- Job: the upright of a vibration-isolating table's leg, and also the pressure vessel that feeds the air spring on top of it.
- Datum: the seat on the leg's base plate. The cap's seat is 399 mm above it.
- Locating pilots, both 167 mm in diameter, enter the ends: 3 mm high on the base, 5 mm on the cap.
- The foot's threaded boss, closed at the top and 60 mm in diameter, stands inside on the tube's axis, up to 55 mm above the datum.
- Two box braces, 70 mm high and 40 wide, meet the outside from 49 to 119 mm above the datum. Their ends are coped to a 180 mm diameter.
- An air port boss, with a 19.5 mm spigot, enters the side 335 mm above the datum.
- Air volume wanted between base and cap: at least 7.5 litres.
- Loads: 2.7 kN down on the cap, up to 4.9 kN at the base when the table rocks on two diagonal feet, and 6 bar inside. All joints must be airtight.
- Dry air inside, laboratory air outside.
- 1,200 a year.

The braces fix the outside at 180 mm, so the open choice is the wall. Welded S235 tube with a 5 mm wall leaves a 170 mm bore, which clears the 167 mm pilots by 1.5 mm a side. The bore holds 22,698 mm² x 391 mm = 8.9 litres between the pilots. The foot's boss takes 2,827 mm² x 52 mm = 0.15 litres of that, which leaves 8.7 litres of air.

Strength does not set the wall. At 6 bar the hoop stress is 0.6 x 85 / 5 = 10 MPa, and 4.9 kN on 2,749 mm² adds 2 MPa. The 5 mm gives the airtight welds at cap, base, braces and port enough metal to run on.

The tube is sawn square to 399 mm. One 20 mm hole, 335 mm up, takes the port's spigot with 0.25 mm of play a side. There are no other holes, so the tube can be turned to point its port anywhere before welding. The outer rims are broken by 0.3 mm, and powder coat protects the outside.

The model, in build123d:

```python
"""Leg tube."""

from build123d import *

EDGE_BREAK = 0.3
LEG_D = 180
LEG_WALL = 5
Z_BASE = 76
BASE_T = 12
Z_CAP = 500
CAP_T = 16
BASE_PILOT_H = 3
Z_LEG = Z_BASE + BASE_T - BASE_PILOT_H
LEG_H = Z_CAP - CAP_T - Z_LEG
Z_PORT = 420
PORT_HOLE = 20
PORT = Pos(LEG_D / 2, 0, Z_PORT) * Rot(0, 90, 180)
CUT = Mode.SUBTRACT


def rod(d, low, high, mode=Mode.ADD):
    with Locations((0, 0, (low + high) / 2)):
        Cylinder(d / 2, high - low, mode=mode)


def rims(part, *places):
    """The circular edges at these (diameter, height) pairs."""
    return [e for e in part.edges().filter_by(GeomType.CIRCLE) for d, z in places if abs(2 * e.radius - d) < 0.01 and (e.arc_center - Vector(0, 0, z)).length < 0.01]


def ring(outer, inner, height):
    with BuildPart() as piece:
        rod(outer, 0, height)
        if inner:
            rod(inner, 0, height, CUT)
    return piece.part


with BuildPart() as leg:
    add(ring(LEG_D, LEG_D - 2 * LEG_WALL, LEG_H))
    chamfer(rims(leg, (LEG_D, 0), (LEG_D, LEG_H)), EDGE_BREAK)
    with Locations(Pos(0, 0, -Z_LEG) * PORT):
        rod(PORT_HOLE, -2 * LEG_WALL, 0, CUT)

result = leg.part
```
